Where a drone's landing leg passes the edge of its deck, this half of a clamp ties the two together; a second half closes on the leg from outboard. The leg is a 20 mm tube leaning 20°, top inboard. Take as datum the leg's axis, 4 mm below the deck's underside. An M3 screw comes down through the deck 24.1 mm inboard of it, and the deck's edge is 13.6 mm inboard. The outboard half brings two M2.5 screws, level, 15.2 mm to either side of the axis. In a hard landing the leg pulls outward with 170 N. The grip must not crush a tube with a 1 mm wall. Outdoor use; 1,200 a year.

A 170 N pull is light work for metal, so I mill this half from 6061, only 8 mm high. Its top lies flat against the deck's underside.

An 11 mm wide tongue reaches inboard under the deck to a tapped M3 hole. Across that hole 8 x 8 mm of metal is left, and 170 N gives under 3 MPa. The seat for the leg is bored at 20.1 mm on the 20° slant, so it bears along the tube over the full height; a plumb bore would touch it only at two edges.

Ears reach 18 mm to either side and are tapped M2.5 for the other half's screws. This half stops 0.8 mm short of the leg's centre plane. That leaves a gap for the screws to close, so they draw the halves onto the tube before the ears can meet. The seat wraps nearly half of the tube, which spreads the grip on its thin wall.

The model, in FreeCAD:

```python
"""Deck clamp."""

import math
import FreeCAD as App
import Part
from FreeCAD import Vector

M25 = 2.5
M3 = 3
CLAMP_PLAY = 0.1  # tube in an open clamp; M2.5 pinch screws close it at 0.3 N m
DECK_Z = 375
SKID_X = 278
SPLAY = 20
FOOT_D = 31
SKID_Z = FOOT_D / 2
STRUT_D = 20
CLAMP_H, CLAMP_R, CLAMP_GAP, CLAMP_EAR, CLAMP_SCREW_Y, CLAMP_HALF = 8, 13.3, 0.8, 6, 15.2, 18
CLAMP_Z = DECK_Z - CLAMP_H / 2
CLAMP_X = SKID_X - (CLAMP_Z - SKID_Z) * math.tan(math.radians(SPLAY))
DECK_SCREW_X, CLAMP_TONGUE_W = 124.5, 11


def drill(body, at, along, d, depth):
    return body.cut(Part.makeCylinder(d / 2, depth, Vector(*at), Vector(*along)))


def slot(half, width, z, height):
    r = width / 2
    a, b = Vector(-half, -r, z), Vector(half, -r, z)
    c, d = Vector(half, r, z), Vector(-half, r, z)
    wire = Part.Wire([
        Part.LineSegment(a, b).toShape(),
        Part.Arc(b, Vector(half + r, 0, z), c).toShape(),
        Part.LineSegment(c, d).toShape(),
        Part.Arc(d, Vector(-half - r, 0, z), a).toShape(),
    ])
    return Part.Face(wire).extrude(Vector(0, 0, height))


def clamp_half(side, tongue=0):
    """One half of the deck clamp, toward side (1 outboard), bored on the strut's slant."""
    z = -CLAMP_H / 2
    body = Part.makeCylinder(CLAMP_R, CLAMP_H, Vector(0, 0, z))
    body = body.fuse(Part.makeBox(2 * CLAMP_EAR, 2 * CLAMP_HALF, CLAMP_H, Vector(-CLAMP_EAR, -CLAMP_HALF, z)))
    if tongue:
        body = body.fuse(slot(tongue, CLAMP_TONGUE_W, z, CLAMP_H))
    body = body.removeSplitter()

    # upright edges where the ears and the tongue meet the ring
    corners = []
    for e in body.Edges:
        c = e.CenterOfMass
        if abs(c.z) < 0.01 and abs(math.hypot(c.x, c.y) - CLAMP_R) < 0.01 and abs(c.y) > 1:
            corners.append(e)
    body = body.makeFillet(1.6, corners)

    reach = 4 * CLAMP_HALF
    x = CLAMP_GAP if side > 0 else -CLAMP_GAP - reach
    body = body.common(Part.makeBox(reach, reach, reach, Vector(x, -reach / 2, -reach / 2)))

    slant = Vector(-math.sin(math.radians(SPLAY)), 0, math.cos(math.radians(SPLAY)))
    return body.cut(Part.makeCylinder((STRUT_D + CLAMP_PLAY) / 2, 4 * CLAMP_H, slant * (-2 * CLAMP_H), slant))


p = clamp_half(-1, CLAMP_X - DECK_SCREW_X)
p = drill(p, (DECK_SCREW_X - CLAMP_X, 0, -CLAMP_H), (0, 0, 1), M3, 2 * CLAMP_H)
for s in (-1, 1):
    p = drill(p, (0, s * CLAMP_SCREW_Y, 0), (-1, 0, 0), M25, CLAMP_R)

result = p
Part.show(result)
```
